Pulling this part lets a rope descender run. It turns behind the body. Plan from its pivot, at rest; depths from the body's back.

- Pivot: 6.94 mm pin, ending at 9.9 mm, with a 9 mm washer and screw to 12.9.
- Drive cam: lies 0.1 to 6 mm deep, with a 9.94 mm spigot round the pivot and a 4.94 mm peg at (15.2, 1.5), both reaching 8.5. It passes on 24 N m.
- Return spring: coil 16.9 to 19.1 mm across, 6.1 to 11.6 deep; a straight 9 mm leg starts at 80° and points to −10°.
- A 6 mm stop pin, 12.5 mm out at 199°, reaches 5.7 deep; a pawl reaches 5.9. Keep clear the axle's side, (−5, 24), of a line through (5, −13), (21, 4), (23.5, 14), (34, 37).
- Turns 110° clockwise. Leave an 18 mm hole at (33, 63.5) open.
- Pull: 250 N, 100 mm out. Reach 150 mm at most, depth 15 mm.
- Light; must rinse clean. 4,000 a year.

One piece does two jobs: a lever, and the floor of the drive. I forge it in 7075-T6 aluminium for low weight, with 3° of draft, and mill the drive's room afterwards.

The floor lies 6 mm deep. Into it go a 10 mm seat for the spigot, a 5 mm seat for the peg, which takes the torque, and a ring groove for the spring with a slot for its leg. The groove leaves only 1.2 mm of floor, the price of a 13 mm deep handle. The room is open on the axle's side, so the pawl can move and grit washes out.

The arm bends round the 18 mm hole, which leaves a neck about 6 mm wide. A 250 N pull acts some 32 mm beyond it: 8 N m, roughly 140 MPa, far below the alloy's yield. The grip is hollowed 4 mm deep on the body's side, and near the tip there is a 9.5 mm lanyard hole.

CAD program (CadQuery, mm):

```python
"""Handle, drawn from the axle: the pivot is at (5.1, -24). Levels rise from the outer face to the body's back at 13."""

import math

import cadquery as cq


def polar(radius, angle, about=(0, 0)):
    return about[0] + radius * math.cos(math.radians(angle)), about[1] + radius * math.sin(math.radians(angle))


BACK = 13
FLOOR = 21
STOCK = 1
DRAFT = 3
GAP = 0.3
END_PLAY = 0.1
PLAY = 0.06
MOUTH = 0.8
CHAMBER_DRAFT = 8
PEG_D = 5
HANDLE_PLAN = [(113, 49.5, 6), (106.5, 67.5, 9), (53.5, 62.5, 12), (47.5, 29, 16), (-21, 2, 20), (-21, -22, 15), (-27, -33.5, 4),
               (-21.5, -38, 4), (-13, -33.5, 10), (11.5, -39.5, 22), (29.5, -22, 15), (32, -11, 8), (39, -1.5, 4), (38, 4.5, 6),
               (60, 40.5, 10), (85.5, 50, 8), (92.5, 45.5, 8)]
DRUM_TOP, ARM_TOP, HANDLE_EDGES = BACK - GAP, 11.5, (2.8, 1.5)
HANDLE_SIDE = [(-40, 0, 0), (60, 0, 100), (120, 5, 0), (120, ARM_TOP, 0), (46, ARM_TOP, 10), (38, DRUM_TOP + STOCK, 10),
               (-40, DRUM_TOP + STOCK, 0)]
GRIP, GRIP_FLOOR, GRIP_EDGE = [(59.5, 59.5, 4), (86, 62.5, 5), (84, 32.5, 3), (61.5, 32.5, 3)], 7.5, 1
LANYARD, LANYARD_D = (97, 56.5), 9.5
PIVOT = polar(24.5, -78)
HANDLE_TRAVEL = 110
PIVOT_D = 7
PIVOT_END = 3.1
SCREW_ROOM = 9.5
DRUM_FLOOR, COIL_GROOVE, COIL_FLOOR, LEG_SLOT = 7, (7.4, 10.1), 1.2, 2.6
DRUM = [(-40, 45, 0), (-40, -45, 0), (11, -45, 0), (11, -37, 0), (27.7, -21, 13), (29.8, -10, 10), (41, 14, 8), (25, 45, 0)]
SPIGOT_D = 10
SPIGOT_END = 4.5
PEG_ROOT_R = 0.5
EAR_PEG = (15.2, 1.5)
STOP_R = 12.5
STOP_ANGLE = 199
STOP_D = 6
PEG_SEAT = (PIVOT[0] + EAR_PEG[0], PIVOT[1] + EAR_PEG[1])
HANDLE_SPRING = dict(wire=1.1, r=9, turns=3.75, pitch=1.16, legs=(9, 2.5), tangs=(0, 11), z=1.95, start=80)


def level(z, at=(0, 0)):
    return cq.Workplane("XY", origin=(*at, z))


def rounded(plane, corners):
    """A polygon with a radius at each corner."""
    shape = plane
    for i, (x, y, radius) in enumerate(corners):
        corner = cq.Vector(x, y)
        back = (cq.Vector(*corners[i - 1][:2]) - corner).normalized()
        ahead = (cq.Vector(*corners[(i + 1) % len(corners)][:2]) - corner).normalized()
        half = back.getAngle(ahead) / 2
        start = corner + back * (radius / math.tan(half))
        shape = shape.lineTo(start.x, start.y) if i else shape.moveTo(start.x, start.y)
        if radius:
            middle = corner + (back + ahead).normalized() * (radius / math.sin(half) - radius)
            end = corner + ahead * (radius / math.tan(half))
            shape = shape.threePointArc((middle.x, middle.y), (end.x, end.y))
    return shape.close()


def brims(part, low, high):
    """The edges where drafted walls end, between two levels."""
    def is_brim(edge):
        centre, along = edge.Center(), edge.tangentAt(0.5)
        # lines straight across the arm only join the faces of its side profile
        across = centre.x > 0 and abs(along.y) > 0.9999
        return low < centre.z < high and abs(along.z) < 0.98 and not across

    return part.edges().filter(is_brim)


def arc_slot(plane, about, radius, start, travel, pin, play=GAP):
    """A slot whose ends stop a pin after that travel."""
    spare = math.degrees(play / radius)
    first, last = start + spare, start + travel - spare
    middle, half = (first + last) / 2, pin / 2 + play
    return (
        plane.moveTo(*polar(radius + half, first, about))
        .threePointArc(polar(radius + half, middle, about), polar(radius + half, last, about))
        .threePointArc(polar(half, last + 90, polar(radius, last, about)), polar(radius - half, last, about))
        .threePointArc(polar(radius - half, middle, about), polar(radius - half, first, about))
        .threePointArc(polar(half, first - 90, polar(radius, first, about)), polar(radius + half, first, about))
        .close()
    )


def countersink(at, z, d, mouth, depth=30):
    """The cutter for a countersunk hole from level z."""
    return (
        cq.Workplane("XZ", origin=(*at, z))
        .polyline([(0, -depth), (d / 2, -depth), (d / 2, (d - mouth) / 2), (mouth / 2, 0), (0, 0)])
        .close()
        .revolve(360, (0, 0, 0), (0, 1, 0))
    )


def handle_forging():
    grip = (
        rounded(level(BACK), GRIP)
        .extrude(GRIP_FLOOR - BACK, taper=CHAMBER_DRAFT)
        .faces("<Z").edges().fillet(HANDLE_EDGES[1])
    )
    side = rounded(cq.Workplane("XZ"), HANDLE_SIDE).extrude(80, both=True)
    handle = rounded(level(BACK + STOCK), HANDLE_PLAN).extrude(-1 - BACK - STOCK, taper=DRAFT).intersect(side)
    for radius, levels in zip(HANDLE_EDGES, ((-1, GRIP_FLOOR), (GRIP_FLOOR, FLOOR))):
        handle = brims(handle, *levels).fillet(radius)
    # the rim of the grip is one smooth loop, so its long top edge leads the fillet all round
    rim = ((GRIP[0][0] + GRIP[1][0]) / 2, (GRIP[0][1] + GRIP[1][1]) / 2, ARM_TOP)
    return handle.cut(grip).edges(cq.selectors.NearestToPointSelector(rim)).fillet(GRIP_EDGE)


def coil_room():
    """The return spring's groove, with a slot for its lower leg."""
    groove = level(COIL_FLOOR, PIVOT).circle(COIL_GROOVE[1]).circle(COIL_GROOVE[0]).extrude(BACK - COIL_FLOOR)
    leg, r = HANDLE_SPRING["legs"][0], HANDLE_SPRING["r"] + (HANDLE_SPRING["wire"] + PLAY - LEG_SLOT) / 2
    slot = (
        level(COIL_FLOOR, polar(r, HANDLE_SPRING["start"], PIVOT))
        .transformed(rotate=(0, 0, HANDLE_SPRING["start"] - 90))
        .center(0.75 * leg, 0)
        .slot2D(0.75 * leg + LEG_SLOT, LEG_SLOT)
        .extrude(BACK - COIL_FLOOR)
    )
    return groove.union(slot)


def drum_room():
    """Room for drive cam, stop pin and pawl, wherever cam and handle stand."""
    drum = rounded(level(DRUM_FLOOR), DRUM).extrude(BACK - DRUM_FLOOR)
    stop = arc_slot(level(DRUM_FLOOR), PIVOT, STOP_R, STOP_ANGLE, HANDLE_TRAVEL, STOP_D + 2 * GAP)
    return drum.union(stop.extrude(BACK - DRUM_FLOOR))


handle = (
    handle_forging()
    .cut(level(DRUM_TOP).rect(400, 400).extrude(2 * STOCK))
    .cut(drum_room())
    .cut(coil_room())
)
for at, d, end in ((PIVOT, SPIGOT_D, SPIGOT_END), (PEG_SEAT, PEG_D, SPIGOT_END - GAP)):
    handle = handle.cut(countersink(at, DRUM_FLOOR, d, d + 2 * PEG_ROOT_R, depth=DRUM_FLOOR - end))
handle = (
    handle
    .cut(level(0, PIVOT).circle((PIVOT_D + END_PLAY) / 2).extrude(50))
    .cut(level(0, PIVOT).circle(SCREW_ROOM / 2).extrude(PIVOT_END + END_PLAY))
    .cut(countersink(LANYARD, ARM_TOP, LANYARD_D, LANYARD_D + 2 * MOUTH))
)

result = handle
```
